Fitters reach a drive belt and four cable plugs through a hatch in the side of a robot's elbow. It needs a lid.

- The hatch lies in a flat machined face. Its edge is the taut outline round four circles, given as x, z, radius in mm from the elbow's axis: (103, 150, 18), (106, 184, 26), (56, 176, 42), (−1, 126, 31).
- The land round the opening is at least 12 wide, and a 1 mm rubber gasket covers it.
- Five M4 threads, 8 deep, at x, z: (115, 129.2), (122, 211.7), (39.6, 221.1), (−33, 144.5), (−1, 89).
- It must keep out dust and glue mist (IP54), and may be leaned on during cleaning.
- It rides on the arm, so weight counts.
- 300 a year.

The lid only has to press a gasket and keep mist out, so a flat plate will do, and a laser cuts its odd outline and holes without tooling. 5052 sheet is light and stands up to damp cleaning.

The outline runs 12 mm outside the opening and so covers the land without standing over it. The screws then sit midway across the land, 6 mm from both edges, in 4.5 mm holes that allow for some error in the threads' positions.

Thickness is settled by the gasket. The two lowest screws are 123 mm apart, and a thin lid would bow up between them. At 3 mm the plate is eight times as stiff as one of 1.5. Whether the seal holds over that longest gap still has to be tested. There is no rim or rib to catch glue, only the lid's own edge and the five screw heads.

The laser leaves the edges sharp, and hands meet the outer edge during cleaning. So it is broken by 0.4 mm all round, on the outer face, after cutting. The face that meets the gasket keeps its full width.

The model, in build123d:

```python
"""Elbow cover. x and y here are the hatch's x and z; the outer face lies on z = 0, and the face at z = 3 meets the gasket."""

import math
from build123d import *

EDGE_BREAK = 0.4                      # cut edges that a hand meets are broken by so much
CLEAR = {3: 3.4, 4: 4.5, 5: 5.5, 6: 6.6, 8: 9, 10: 11, 12: 13.5}
PZ = (0, 0, 1)
CUT = Mode.SUBTRACT


def polar(radius, degrees):
    return radius * math.cos(math.radians(degrees)), radius * math.sin(math.radians(degrees))


def hull(circles, plane=Plane.XY):
    """The taut outline round circles (x, y, r), given anticlockwise."""
    pairs = list(zip(circles, circles[1:] + circles[:1]))
    normals = [math.degrees(math.atan2(b[1] - a[1], b[0] - a[0]) - math.acos((a[2] - b[2]) / math.dist(a[:2], b[:2]))) for a, b in pairs]
    spot = lambda c, angle: plane.from_local_coords(Vector(c[:2]) + Vector(polar(c[2], angle)))
    edges = []
    for k, (a, b) in enumerate(pairs):
        start, end = normals[k - 1], normals[k]
        edges.append(Edge.make_three_point_arc(spot(a, start), spot(a, start + (end - start) % 360 / 2), spot(a, end)))
        edges.append(Edge.make_line(spot(a, end), spot(b, end)))
    return Wire(edges)


def inset(circles, by):
    return [(x, y, r - by) for x, y, r in circles]


def machine(cuts):
    """Takes the machined features off the piece that is being built."""
    for cut in cuts.values():
        add(cut.solids(), mode=CUT)


ELBOW_SIDE = 65
ELBOW_MID = (0, [(100, 110, 44), (112, 190, 51), (62, 170, 71), (-8, 62, 80)])
ELBOW_FAR = [ELBOW_MID,
             (26, [(99, 116, 42), (111, 189, 49), (61, 171, 69), (-5, 90, 63.5)]),
             (50, [(101, 136, 35), (108, 186, 44), (58, 174, 61), (-3, 115, 49)]),
             (ELBOW_SIDE + 2, [(103, 150, 30), (106, 184, 38), (56, 176, 54), (-1, 126, 43)])]
ELBOW_HATCH = inset(ELBOW_FAR[-1][1], 12)
HATCH_BOLTS = [(x + c, z + s) for (x, z, r), turns in zip(ELBOW_HATCH, ((-60,), (60,), (110,), (150, 270))) for c, s in (polar(r + 6, t) for t in turns)]
SHEET = 3


def hatch_sketch(gasket=False):
    with BuildSketch() as hatch:
        add(Face(hull(ELBOW_FAR[-1][1])))
        if gasket:
            add(Face(hull(ELBOW_HATCH)), mode=CUT)
        with Locations(HATCH_BOLTS):
            Circle(CLEAR[4] / 2, mode=CUT)
    return hatch.sketch


sketch = hatch_sketch()
thickness = SHEET
cuts = None

with BuildPart() as piece:
    extrude(sketch, amount=thickness, dir=PZ)
    machine(cuts or {})
    chamfer(piece.faces().sort_by(Axis.Z)[0].outer_wire().edges(), EDGE_BREAK)      # the outer face's rim; screw heads cover the holes

result = piece.part
```
